This part holds the sewing machine's looper, a thin blade of hardened steel, against the back of its swinging lever.

The blade's shank is 1 mm thick and at least 7.5 mm wide, with a slot 3.2 mm wide along its middle, open at the lower end. Two M3 countersunk screws, 12 mm long and 8 mm apart, come through the 8 mm lever from the front and pass through that slot. Nobody can reach the back with a tool. When the screws are slackened, the blade must draw out upward while everything else stays in place. Screw ends must not stand out behind. The blade weighs under 2 g and pulls about 4 N at full speed, so grip matters more than strength. We need 300 a year; expect oil and lint.

Since the back can't be reached, the threads belong in this piece: two M3 holes, 8 mm apart. The screws then draw it forward against the shank, and it stays on them when they are slack.

Lever and blade take 9 mm of the 12 mm screws. A thickness of 3 mm uses the rest, so the screw ends finish flush, with six turns of thread engaged.

The bar is 15 mm long and 7 mm wide with rounded corners. It stays within the 7.5 mm shank and bears on about 1.9 mm of steel on each side of the slot. Both screws share one bar, so neither can turn it while being tightened.

I use C45 for firm threads in a thin piece. It is laser cut from 3 mm plate, drilled and tapped in a jig, and blackened.

CAD program (OpenSCAD, mm):

```openscad
// Looper clamp. Two screws, turned from the front, draw it against the looper's shank.
//
// x is measured from the lever's pivot; the face at z = PLATE bears on the shank.

$fn = 96;

PLATE = 3;
LOOPER_SCREWS = [40, 48];

eps = 0.01;

difference() {
    translate([(LOOPER_SCREWS[0] + LOOPER_SCREWS[1]) / 2, 0, 0])
        linear_extrude(PLATE)
            offset(r = 3) offset(delta = -3)
                square([LOOPER_SCREWS[1] - LOOPER_SCREWS[0] + 7, 7], center = true);

    for (r = LOOPER_SCREWS)
        translate([r, 0, -eps])
            cylinder(d = 3, h = PLATE + 2 * eps);
}
```
